Where cables leave a router's drag chain, they must be held so that the chain's motion does not work on them further along. Up to seven round cables, 6 mm thick, lie side by side at 6.5 mm spacing on the flat shelf of the chain's end. Two M4 screws rise through the shelf, 27 mm either side of its middle. Behind the chain's side walls 16 mm of shelf is free, and the channel around it is 64 mm wide inside. The part must grip all the cables at once without cutting their sheaths, in wood dust and at 10 to 40 °C. Four go into each machine, which makes 48 a year.

One bar across all seven cables needs only the two screws that are there. I cut it by laser from 10 mm acetal sheet, which is smooth against the sheaths and does not rust, then drill the screw holes through its edge.

The bar is 63 mm wide, which leaves 0.5 mm to the channel on each side. Its opening is 45.5 mm wide, seven times 6.5, and 5.4 mm high. When the bar is tightened down onto the shelf, each 6 mm cable is squeezed by a tenth. The shelf stops the bar there, so the fitter cannot crush the cables. The opening's upper corners are rounded to 2.5 mm.

Above the opening 6.6 mm of material remains to bridge the cables. The 4.2 mm screw holes have just over 2 mm of wall on either side. The 10 mm thickness fits the free shelf with 6 mm to spare.

The part in build123d (millimetres):

```python
"""Cable clamp, drawn lying flat: the shelf is at y = 0 with y pointing up from it, and the cables run along z."""

from collections import namedtuple
from build123d import *

UP = (0, 0, 1)
DOWN = (0, 0, -1)
RIGHT = (1, 0, 0)
BACK = (0, 1, 0)
FRONT = (0, -1, 0)
SIDES = (1, -1)
STANDING = (Align.CENTER, Align.CENTER, Align.MIN)
PITCH = {2: 0.4, 3: 0.5, 4: 0.7, 5: 0.8, 6: 1, 8: 1.25, 12: 1.75}
Bore = namedtuple("Bore", "at d depth kind way blind sink counter pitch", defaults=("drill", DOWN, False, 0, None, 0))
CABLE_D = 6
GRIP_L, GRIP_H, GRIP_T, GRIP_GAP, GRIP_SCREW = 63, 12, 10, 45.5, 27


def frame(origin, z=UP, x=None):
    """A place with its z and x directions."""
    return Plane(origin=origin, z_dir=z, x_dir=x or (BACK if z[0] else RIGHT)).location


def core_depth(hole):
    """A blind thread's core is drilled three pitches deeper than it is tapped."""
    return hole.depth + (3 * PITCH[hole.d] if hole.kind == "tap" else 0)


def drill(holes):
    """Cuts a list of holes into the part being built."""
    for hole in holes:
        with Locations(frame(hole.at, hole.way)):
            Cylinder(hole.d / 2, hole.depth, align=STANDING, mode=Mode.SUBTRACT)
            if hole.blind:
                core = (hole.d - (PITCH[hole.d] if hole.kind == "tap" else 0)) / 2
                Cylinder(core, core_depth(hole), align=STANDING, mode=Mode.SUBTRACT)
                with Locations((0, 0, core_depth(hole))):
                    Cone(core, 0, 0.6 * core, align=STANDING, mode=Mode.SUBTRACT)
            if hole.sink:
                Cone(hole.sink / 2, hole.d / 2, (hole.sink - hole.d) / 2, align=STANDING, mode=Mode.SUBTRACT)
            if hole.counter:
                Cylinder(hole.counter[0] / 2, hole.counter[1], align=STANDING, mode=Mode.SUBTRACT)


GRIP_HOLES = [Bore((s * GRIP_SCREW, GRIP_H, GRIP_T / 2), 4.2, GRIP_H, way=FRONT) for s in SIDES]


def cable_clamp_sketch():
    with BuildSketch() as plan:
        Rectangle(GRIP_L, GRIP_H, align=(Align.CENTER, Align.MIN))
        fillet(plan.vertices().group_by(Axis.Y)[-1], 1)
        RectangleRounded(GRIP_GAP, 2 * 0.9 * CABLE_D, 2.5, mode=Mode.SUBTRACT)  # squeezes the sheaths by a tenth
    return plan.sketch


with BuildPart() as part:
    extrude(cable_clamp_sketch(), amount=GRIP_T)
    drill(GRIP_HOLES)

result = part.part
```
